- Holds one powered joint of a robot arm and joins it to the arm's tube at a right angle. 2,000 a year.
- z runs along the joint axis, x along the tube, whose axis lies at z = 73.
- Gear: 110 mm across, enters at z = 19.2, seats at z = 50; twelve M4 screws on a 102 mm circle.
- Stator: 85 mm across, z = 58 to 78; windings reach 6 mm further each way.
- Brake: 62 mm across, sunk 5.3 mm into a floor at z = 95, with two keys 9.6 mm wide at ±90° from x.
- On that floor: three M3 posts on a 73 mm circle, from 60° on; four on 105 mm, from 45° on.
- Cap gasket: 120 mm across, on a plane through z = 125.5 that rises 22.5° toward the tube.
- Tube: 93 mm bore, 104 mm outside, end at x = 70; twelve radial M4 screws 6.3 mm inside it; a slot on its gear side takes a 3 mm dowel.
- Wires pass from floor to tube, and from motor to floor. A push-in clip holds them in the tube's mouth; its stud takes a 3.2 mm hole on the cap's side, 13.5 mm inside the tube.
- Hard stops reach 260 N m. Oil mist, IP54.

Two hollows meet at a right angle here, with a floor between motor and brake. A356, gravity die cast on a sand core, gives that shape close to size. Gear and stator bores both open toward the gear's mouth, so they can be cut from one side and stay in line.

The gear's bore has 1.5 mm of casting stock. The wall at the mouth is therefore cast 4 mm thick and ends at 2.5 mm, growing to about 4 mm at the gear's seat.

The tube slides over an 18 mm spigot with a 7 mm wall, thick enough for the radial threads. At 260 N m, with the holes taken off, it sees about 8 MPa. A dowel hole in it clocks the tube.

Round the brake's recess the floor is 8 mm thick. The three brake posts are tapped right through it, which leaves no thin skin under the threads. Two ribs carry the outer posts on the tube's side, the other two stand on solid wall, and a 10 mm hole lets the motor leads through. The branch blends smoothly into the barrel.

The model, in FreeCAD:

```python
"""Arm housing."""

import math
import FreeCAD as App
import Part
from FreeCAD import Vector

UPPER_ARM_OFFSET = 146
SEAM = 0.2
LINK_PLAY = 0.04
BOND_GAP = 0.02  # on the radius
LEAD_IN = 0.4
PITCH = {3: 0.5, 4: 0.7}
DOWEL = 3


class LARGE:
    skin_r, nose_r, nose, swell = 60, 57.5, 19.2, 95
    rim, crown = (125.5, 22.5), 160
    cap_angles, cap_r = (45, 135, 225, 315), 52.5
    screw = 4
    gear_r, gear_circle_r, plate = 55, 51, 50
    stator_r, stack, overhang = 42.5, 78, 6
    room_r, floor, lead_slot = 56, 95, 35.5


GEAR_SCREWS = 12
GEAR_THREAD = 9.5
THROAT_R = 28.25  # between motor and brake
LEAD_ANGLE, LEAD_SLOT = 120, 10  # the way of the motor's leads
STOCK = 1.5  # on the machined faces of castings
POST_R = 36.5
POST_ANGLES = (60, 180, 300)
POST_THREAD = 7
DISC_R = 31
DISC_T = 2
WAVE_SPRING = 1
BRAKE_SHIM = (50, 62, 0.3)
LINING_T = 1
TAB_R = 32.5
TAB_ANGLES = (90, 270)
DISC_Z = -BRAKE_SHIM[2] - WAVE_SPRING - LINING_T  # the disc's upper face
BRAKE_SEAT = DISC_Z - DISC_T - LINING_T


class UPPER_TUBE:
    end_r, start = 52, 70
    socket_r, screws = 46.5, 12


SPIGOT_LENGTH = 18
SPIGOT_WALL = 7
TUBE_SCREW = 4
TUBE_SCREW_Z = 6.3
KEY_Z = 4
HOUSING_KEY = 180
CLIP_Z = 13.5
CLIP_HOLE = 3.2


class SHOULDER_HOUSING:
    face = 73


class ARM_HOUSING:
    joint = LARGE
    z = UPPER_ARM_OFFSET - SHOULDER_HOUSING.face
    face = UPPER_TUBE.start
    r = UPPER_TUBE.end_r
    bore_r = UPPER_TUBE.socket_r - SPIGOT_WALL
    tube = UPPER_TUBE
    flare = (14, 1.5)


ORIGIN = Vector(0, 0, 0)
X_AXIS = Vector(1, 0, 0)
Y_AXIS = Vector(0, 1, 0)
Z_AXIS = Vector(0, 0, 1)


def polar(r, angle, z=0):
    return Vector(r * math.cos(math.radians(angle)), r * math.sin(math.radians(angle)), z)


def circle_of(r, count, z=0):
    """Evenly spaced points that straddle the x axis."""
    return [polar(r, (k + 0.5) * 360 / count, z) for k in range(count)]


def half_section(corners):
    """The face of a round piece, from (radius, z) corners; a corner with a third number is chamfered by that much."""
    points = []
    for k, corner in enumerate(corners):
        here = Vector(corner[0], 0, corner[1])
        if len(corner) > 2:
            for other in (corners[k - 1], corners[(k + 1) % len(corners)]):
                way = (Vector(other[0], 0, other[1]) - here).normalize()
                points.append(here + way * corner[2])
        else:
            points.append(here)
    return Part.Face(Part.makePolygon(points + points[:1]))


def turned(corners, seam=0):
    return half_section(corners).revolve(ORIGIN, Z_AXIS, 360).rotated(ORIGIN, Z_AXIS, seam)


def tapped_hole(d, depth):
    """A thread from z = 0 down, and its core hole 1.5 pitches further."""
    core, end = (d - PITCH[d]) / 2, -depth - 1.5 * PITCH[d]
    return turned([(0, 1), (d / 2, 1), (d / 2, -depth), (core, -depth), (core, end), (0, end)])


def radial_hole(d, depth, r, angle, z):
    """A plain hole into a round wall of radius r."""
    return Part.makeCylinder(d / 2, depth + 1, polar(r - depth, angle, z), polar(1, angle))


def radial_slots(inner, outer, width, angles, z, height):
    """Prisms with round ends, centred on the inner and outer radius."""
    w = width / 2
    outline = Part.Wire([
        Part.LineSegment(Vector(inner, -w, z), Vector(outer, -w, z)).toShape(),
        Part.Arc(Vector(outer, -w, z), Vector(outer + w, 0, z), Vector(outer, w, z)).toShape(),
        Part.LineSegment(Vector(outer, w, z), Vector(inner, w, z)).toShape(),
        Part.Arc(Vector(inner, w, z), Vector(inner - w, 0, z), Vector(inner, -w, z)).toShape()])
    prism = Part.Face(outline).extrude(Vector(0, 0, height))
    return [prism.rotated(ORIGIN, Z_AXIS, a) for a in angles]


def spigot(tube, key):
    """The end of a casting that an arm tube slides over, with its radial threads and dowel hole"""
    r = tube.socket_r - LINK_PLAY
    end = turned([(0, -1), (r, -1), (r, SPIGOT_LENGTH, LEAD_IN), (0, SPIGOT_LENGTH)])
    holes = [radial_hole(TUBE_SCREW, SPIGOT_WALL + 2, r, (k + 0.5) * 360 / tube.screws, TUBE_SCREW_Z) for k in range(tube.screws)]
    holes.append(radial_hole(DOWEL, SPIGOT_WALL + 2, r, key, KEY_Z))
    holes.append(radial_hole(CLIP_HOLE, SPIGOT_WALL + 2, tube.socket_r, 0, CLIP_Z))
    return end.cut(holes)


def barrel_radius(j, z):
    return j.skin_r - (j.skin_r - j.nose_r) * (max(j.swell - z, 0) / (j.swell - j.nose)) ** 2


def closed_spline(points):
    curve = Part.BSplineCurve()
    curve.interpolate(Points=list(points), PeriodicFlag=True, Parameters=[float(k) for k in range(len(points) + 1)])
    return Part.Wire([curve.toShape()])


def branch_blend(h):
    """The branch, lofted from its round face to a saddle that runs out in the barrel."""
    j = h.joint
    wrap = min(math.asin(h.r / j.skin_r) + math.radians(17), math.radians(83))
    rails = []
    for k in range(36):
        across, up = math.sin(math.radians(10 * k + 5)), math.cos(math.radians(10 * k + 5))
        z = h.z + (h.r + (h.flare[0] * (1 + up) + h.flare[1] * (1 - up)) / 2) * up
        foot = polar(barrel_radius(j, z) - 0.25, math.degrees(wrap * across), z)
        lip = Vector(h.face, h.r * across, h.z + h.r * up)
        knee = Vector(min(foot.x + (foot.y - lip.y) * math.tan(wrap * across), h.face - 3), lip.y, lip.z)
        rails.append([lip * (1 - t) ** 2 + knee * (2 * t * (1 - t)) + foot * (t * t) for t in (0, 0.2, 0.4, 0.6, 0.8, 1)])
    sections = [closed_spline(row) for row in zip(*rails)]
    root = closed_spline([Vector(0, rail[-1].y / 2, (rail[-1].z + h.z) / 2) for rail in rails])
    outside = Part.makeLoft(sections, False, False, False, 8)
    inside = Part.makeLoft([sections[-1], root], False, True)
    shell = Part.makeCompound([Part.Face(sections[0]), *outside.Faces, *inside.Faces, Part.Face(root)])
    shell.sewShape()
    skin = Part.Solid(shell.Shells[0])
    if not skin.isValid():
        skin.fix(1e-7, 1e-7, 1e-3)
    return skin


def housing_skin(h):
    """The outside of a housing: a swelling barrel with a slanted, milled rim, and its branch."""
    j = h.joint
    swelling = Part.BezierCurve()
    swelling.setPoles([Vector(j.nose_r, 0, j.nose), Vector(j.skin_r, 0, (j.nose + j.swell) / 2), Vector(j.skin_r, 0, j.swell)])
    rest = Part.makePolygon([Vector(j.skin_r, 0, j.swell), Vector(j.skin_r, 0, j.crown), Vector(0, 0, j.crown),
                             Vector(0, 0, j.nose), Vector(j.nose_r, 0, j.nose)])
    profile = Part.Face(Part.Wire([swelling.toShape(), *rest.Edges]))
    barrel = profile.revolve(ORIGIN, Z_AXIS, 360).rotated(ORIGIN, Z_AXIS, 170)
    above = Part.makeBox(300, 300, 100, Vector(-150, -150, 0))
    above.Placement = App.Placement(Vector(0, 0, j.rim[0]), App.Rotation(Y_AXIS, -j.rim[1]))
    return barrel.fuse(branch_blend(h)).cut(above)


def motor_roof(j):
    return j.stack + j.overhang + 3


def housing_room(h, reach=10):
    """The cored inside, which runs on past the three mouths"""
    j = h.joint
    gear, ledge, top = j.gear_r - STOCK, j.plate - STOCK, motor_roof(j)
    motor_r, floor = j.stator_r - STOCK, j.floor + STOCK
    wall, boss, thread_end = j.gear_r + 3.5, j.gear_circle_r + j.screw + 1, j.plate + GEAR_THREAD + 3
    bore = Part.makeCylinder(h.bore_r, h.face + reach + SPIGOT_LENGTH)
    bore.Placement = App.Placement(Vector(0, 0, h.z), App.Rotation(Vector(1, 1, 1), 120))
    walls = turned([(0, 0), (wall, 0), (wall, j.plate + 2), (boss, j.plate + 5), (boss, thread_end), (j.stator_r + 4.5, thread_end + 3),
                    (j.stator_r + 4.5, floor), (0, floor)], 170)
    # Ribs under the cap's posts; behind them the wall is solid
    x = polar(j.cap_r, j.cap_angles[0]).x
    behind = Part.makeBox(2 * x, 2 * j.room_r, floor, Vector(-x, -j.room_r, 0))
    ribs = radial_slots(j.cap_r - 10, j.cap_r, 16, j.cap_angles, 0, floor)
    inside = turned([(0, j.nose - reach), (gear, j.nose - reach), (gear, ledge), (motor_r, ledge), (motor_r, top), (THROAT_R, top),
                     (THROAT_R, floor), (j.room_r, floor), (j.room_r, j.crown + reach), (0, j.crown + reach)], 170)
    room = bore.cut([walls, behind, *ribs]).fuse(inside).removeSplitter()
    return max(room.Solids, key=lambda solid: solid.Volume)


h = ARM_HOUSING

j = h.joint
branch = App.Placement(Vector(h.face, 0, h.z), App.Rotation(Vector(0, 0, 1), Vector(0, -1, 0), Vector(1, 0, 0)))
housing = housing_skin(h).fuse(spigot(h.tube, HOUSING_KEY).transformed(branch.toMatrix()))
housing = housing.cut(housing_room(h))

# Seats of gear and stator
housing = housing.cut(turned([
    (0, j.nose - 1), (j.gear_r + 1 + LEAD_IN, j.nose - 1), (j.gear_r, j.nose + LEAD_IN), (j.gear_r, j.plate),
    (j.stator_r + BOND_GAP, j.plate, LEAD_IN), (j.stator_r + BOND_GAP, j.stack), (0, j.stack)]))

# Floor, the brake's recess and the slots for its linings' tabs
disc_seat = j.floor + BRAKE_SEAT
housing = housing.cut(Part.makeCylinder(j.room_r - 0.6, 3, Vector(0, 0, j.floor)))
recess = Part.makeCylinder(DISC_R + SEAM, 1 - BRAKE_SEAT, Vector(0, 0, disc_seat))
housing = housing.cut(recess.rotated(ORIGIN, Z_AXIS, TAB_ANGLES[0]))
for tab in radial_slots(TAB_R - 6, TAB_R, LEAD_SLOT, TAB_ANGLES, disc_seat, 1 - BRAKE_SEAT):
    housing = housing.cut(tab)
lead_floor = j.stack + j.overhang
housing = housing.cut(Part.makeCylinder(LEAD_SLOT / 2, j.floor + 1 - lead_floor, polar(j.lead_slot, LEAD_ANGLE, lead_floor)))

gear_hole = tapped_hole(j.screw, GEAR_THREAD).rotated(ORIGIN, X_AXIS, 180)
threads = [gear_hole.translated(at) for at in circle_of(j.gear_circle_r, GEAR_SCREWS, j.plate)]
# The brake's three posts lie over the motor's room and are tapped through
post_hole = tapped_hole(3, j.floor - motor_roof(j) + 2 * PITCH[3])
threads += [post_hole.translated(polar(POST_R, a, j.floor)) for a in POST_ANGLES]
cap_hole = tapped_hole(3, POST_THREAD)
threads += [cap_hole.translated(polar(j.cap_r, a, j.floor)) for a in j.cap_angles]
housing = housing.cut(threads)

result = housing.removeSplitter()
Part.show(result)
```
